Long accelerator cards in a server carry a thin support plate at their inner end, and this piece holds a plastic guide strip that stops the plate swaying, with a side load of about 6 N. It mounts on a flat fan wall at two 3.1 mm rivet holes, one above the other at heights 21 and 110 mm; the support plate stands 8 mm to one side of that hole line and ends 28 mm from the wall. The strip is 85 mm long, must sit between heights 27 and 112, and clips 8 mm deep over a straight upright edge 25 mm from the wall, with jaws that spring open to about 1 mm; fan air passes through the wall here, and 10,000 pieces are needed a year. The piece must also offer an M3 thread for a screw from above, on the hole line and 16 mm from the wall, with its top face at height 117.

An upright L does the job: a back on the wall and an arm that reaches 25 mm out, with its plain edge left free for the guide strip. I choose 0.91 mm galvanised steel, which the strip's jaws can grip. At 10,000 a year a progressive die pays, and it pierces, taps, trims and bends the piece in one run.

The arm is 99 mm high at its bend. A 6 N side load at its tip gives about 6 x 28 / 13.7 = 12 MPa, so the thickness follows from the jaws and not from strength.

The arm stands edge-on to the air. The back is 14 mm wide to hold the rivets, and it does cover part of any fan opening behind it; that is the price of riveting straight to the wall. A lip across the top carries a tapped M3 collar.

The part in CadQuery (millimetres):

```python
"""Card retainer."""

import cadquery as cq

THIN = 0.91
M3 = 3
COLLAR_H = 1
RIVET_HOLE = 3.1
RETAINER_TOP = 117
RETAINER_RIVET_Z = (21, 110)
RETAINER_COLLAR = (-16, 0, RETAINER_TOP - THIN)


def fold(plane, start, end, corner, down, left, t=THIN):
    """Bent sheet, extruded square to the plane; the inside radius is one thickness."""
    return (
        cq.Workplane(plane)
        .workplane(offset=start)
        .center(*corner)
        .moveTo(0, -down)
        .lineTo(0, -2 * t)
        .tangentArcPoint((-2 * t, 2 * t))
        .lineTo(-left, 0)
        .lineTo(-left, -t)
        .lineTo(-2 * t, -t)
        .tangentArcPoint((t, -t))
        .lineTo(-t, -down)
        .close()
        .extrude(end - start)
    )


retainer = fold("XY", 15, 114, (0, 8.5), 14, 25).union(
    fold("YZ", -25, -3, (8.5, RETAINER_TOP), RETAINER_TOP - 110, 14)
)

rivet_holes = (
    cq.Workplane("YZ", origin=(-THIN, 0, 0))
    .pushPoints([(0, z) for z in RETAINER_RIVET_Z])
    .circle(RIVET_HOLE / 2)
    .extrude(THIN)
)
retainer = retainer.cut(rivet_holes)

# Drawn collar, tapped M3: four turns of thread, which strip above the screw's breaking load.
collar = cq.Workplane("XY", origin=RETAINER_COLLAR).circle((M3 + THIN) / 2).extrude(-COLLAR_H)
tapping = (
    cq.Workplane("XY", origin=RETAINER_COLLAR)
    .circle(M3 / 2)
    .extrude(2 * COLLAR_H, both=True)
)
retainer = retainer.union(collar).cut(tapping)

result = retainer
```
